Design the lower shell of a plug-in power supply's case: underside and left side, earthed, carrying everything else. In mm: x from the left face, y back from the front panel, z up from the underside. The case is 68 x 185 x 39.
- Handle: 150 N forwards on two 3 mm screws at y -4.4, z 19.5. Its feet's outer faces, x 0 and 43.8, have recesses 0.8 deep, 8.9 high, 7.95 long.
- Fan: x 1.9-41.9, y 1.3-29.3, z -0.5-39.5.
- Front panel: 0.8 thick; 4 mm rivets at y 8, z 8 and 34. Its right flange, x 66.3-67.1, runs back to y 12 and stands from z 0 up.
- Cover: right wall at x 67.2-68; 8 mm hooks at y 27.5, 98, 171 reach x 65.2 at floor level; a claw, y 14-24, drops to z 34.8 at x 42.6-45.6; M3 screws at y 40, 110, 180.3, z 33.1.
- Standoff spigots, 4.1 mm, x/y: 5.6/47.5, 40.3/59.5, 24.9/141.4, 7.5/180, 61/180, 60/26.3.
- Bay floor: z -0.8; its 3 mm tab at x 50 enters 7 from the rear.

300,000 yearly, without welding.

The fan is taller than the case, so the floor must be open under it. That opening is 43 mm wide, enough metal to fold up a partition 38 mm high on the fan's right. Partition and left wall each run forward as an ear 7.7 long and 8.4 high, and fill the recesses in the handle's feet.

Each ear takes 75 N edge-on. Ahead of the sunk screw hole 0.7 mm remains, so shear is at most 75 / (2 x 0.7 x 0.8) = 67 MPa.

Material is galvanised steel DX51D, 0.8 thick. At this volume it runs in a progressive die from precoated coil, with 0.8 inside radii.

A sill on the right, 3.8 high, stiffens the floor's free edge; windows through it take the cover's hooks. A notch 10.4 wide in the partition's top takes the claw. Four dimples, 0.8 high, carry the case above the bay floor. A slot 4 wide and 8 long clears the tab. Screw, rivet and standoff holes are countersunk, so no head stands out.

The part in FreeCAD (millimetres):

```python
"""Base. Floor between the left wall and a low sill, with windows for the cover's hooks. The metal from under the fan
stands up as a partition; it and the left wall run out into the handle's ears, which take a pull edge-on."""

import math

import FreeCAD as App
import Part
from FreeCAD import Vector

WIDTH, LENGTH, HEIGHT = 68, 185, 39
T, R = 0.8, 0.8  # sheet and inside bend radius
BEND = T + R
GAP = 0.1  # between nested walls
MID_Z = HEIGHT / 2
INNER_X = WIDTH - T - GAP  # outside of the flanges that stand behind the right wall
WALL_TOP = HEIGHT - T
SILL_TOP = 3.8  # the floor's right flange
HOOK_YS, HOOK_W, HOOK_X = (27.5, 98, 171), 8, 65.2
SCREW_Z = 33.1
REAR_Y = 180.3
LEFT_SCREW_YS = (40, 110, REAR_Y)
M3_CLEAR = 3.4
SINK_D, SINK_CONE = 5.4, 120  # countersinks of the flush screws
RIVET_HOLE = 4.1
RIVET_HEAD = 4.9
RIVET_SINK = (RIVET_HOLE, RIVET_HEAD, 90)
PANEL_LEG, PANEL_RIVET_Y, PANEL_RIVET_ZS = 12, 8, (8, 34)
LIFT, DIMPLE_D, DIMPLES = 0.8, 2, [(10, 34), (34, 34)]  # the unit rides on dimples, which lift the fan over the bay's lip
DIMPLES += [(16, 172), (52, 172)]  # these keep the card edge level
BAY_KEY_X, BAY_KEY = 50, (4, 8)  # slot for a tab of the bay's floor; upside down, the cover butts on that tab
FAN_X = 21.9
FAN_LIP = 2
FAN_BAY = (42.6, 30)
HANDLE_W = 2 * FAN_X
EAR_L, EAR_H, EAR_SCREW, EAR_SINK = 7.7, 8.4, 4.4, (RIVET_HOLE, 5.2, 90)
PARTITION_TOP = WALL_TOP - 0.3  # between fan and inlet; it carries the right ear
CLAW_Y = (14, 24)
CLAW_Z = 34.8
CLAW_PLAY = 0.2
BARRIER_Y = 141.4  # between the mains side and the output
POSTS = [(5.6, 47.5), (40.3, 59.5), (24.9, BARRIER_Y), (7.5, 180), (61, 180)]
POST_HOLE = 4.2
POST_SINK = (POST_HOLE, 5, 90)
EARTH_POST = (60, 26.3)

X, Y, Z = Vector(1, 0, 0), Vector(0, 1, 0), Vector(0, 0, 1)


def block(xs, ys, zs):
    return Part.makeBox(xs[1] - xs[0], ys[1] - ys[0], zs[1] - zs[0], Vector(xs[0], ys[0], zs[0]))


def about(middle, size):
    return middle - size / 2, middle + size / 2


def rounded(part, radius, axis, chosen=lambda middle: True):
    """Fillets the straight edges along axis whose middle is chosen."""
    edges = [
        e for e in part.Edges if abs(e.tangentAt(e.FirstParameter).dot(axis)) > 0.99 and chosen(e.CenterOfMass)
    ]
    return part.makeFillet(radius, edges)


def countersunk(part, points, inward, sink):
    """Countersinks through one sheet, from its outside; sink is hole, head and cone."""
    hole, head, cone = sink
    depth = head / 2 / math.tan(math.radians(cone / 2))
    for point in points:
        part = part.cut(Part.makeCylinder(hole / 2, BEND, point, inward))
        part = part.cut(Part.makeCone(head / 2, 0, depth, point, inward))
    return part


start, partition = T + GAP, HANDLE_W - T / 2
root, end = partition + BEND, FAN_BAY[1] - 1.5

# left wall, floor and sill
outer = block((0, INNER_X), (start, LENGTH), (0, WALL_TOP))
inner = block((T, INNER_X - T), (start, LENGTH), (T, HEIGHT))
base = rounded(outer, BEND, Y, lambda m: m.z < MID_Z).cut(rounded(inner, R, Y, lambda m: m.z < MID_Z))
base = base.cut(block((INNER_X - BEND, WIDTH), (0, LENGTH), (SILL_TOP, HEIGHT)))

# fan bay and key slot
fan_window = block((FAN_LIP, root), (-FAN_BAY[1], FAN_BAY[1]), (0, T))
key_slot = block(about(BAY_KEY_X, BAY_KEY[0]), about(LENGTH, 2 * BAY_KEY[1]), (0, T))
for window in (fan_window, key_slot):
    base = base.cut(rounded(window, 0.5, Z))

# partition
inside, outside = about(partition, T)
outer = block((inside, root), (start, end), (0, PARTITION_TOP))
inner = block((outside, root), (start, end), (T, HEIGHT))
outer = rounded(outer, BEND, Y, lambda m: m.x < root - R and m.z < MID_Z)
inner = rounded(inner, R, Y, lambda m: m.x < root - R and m.z < MID_Z)
base = base.fuse(outer.cut(inner))

# ears
for x in (T / 2, partition):
    ear = block(about(x, T), (-EAR_L, start), about(MID_Z, EAR_H))
    base = base.fuse(rounded(ear, 1.5, X, lambda m: m.y < 0))
base = base.removeSplitter()

# windows for the hooks and the claw
for y in HOOK_YS:
    base = base.cut(block((HOOK_X - 1, WIDTH), about(y, HOOK_W + 0.6), (0, BEND)))
base = base.cut(block(about(partition, T), (CLAW_Y[0] - CLAW_PLAY, CLAW_Y[1] + CLAW_PLAY), (CLAW_Z - 0.4, HEIGHT)))
base = base.cut(block((INNER_X - BEND - 0.2, WIDTH), (0, PANEL_LEG + 0.4), (0, SILL_TOP)))  # for the panel's flange

# countersinks
base = countersunk(base, [Vector(0, y, SCREW_Z) for y in LEFT_SCREW_YS], X, (M3_CLEAR, SINK_D, SINK_CONE))
base = countersunk(base, [Vector(0, PANEL_RIVET_Y, z) for z in PANEL_RIVET_ZS], X, RIVET_SINK)
base = countersunk(base, [Vector(0, -EAR_SCREW, MID_Z)], X, EAR_SINK)
base = countersunk(base, [Vector(HANDLE_W, -EAR_SCREW, MID_Z)], -X, EAR_SINK)
base = countersunk(base, [Vector(x, y, 0) for x, y in [*POSTS, EARTH_POST]], Z, POST_SINK)

# dimples: flat tops on walls at 45 degrees
for x, y in DIMPLES:
    mound = Part.makeCone(DIMPLE_D / 2, DIMPLE_D / 2 + LIFT, LIFT, Vector(x, y, -LIFT))
    base = base.fuse(mound).cut(mound.translated(Vector(0, 0, T)))

result = base.removeSplitter()
Part.show(result)
```
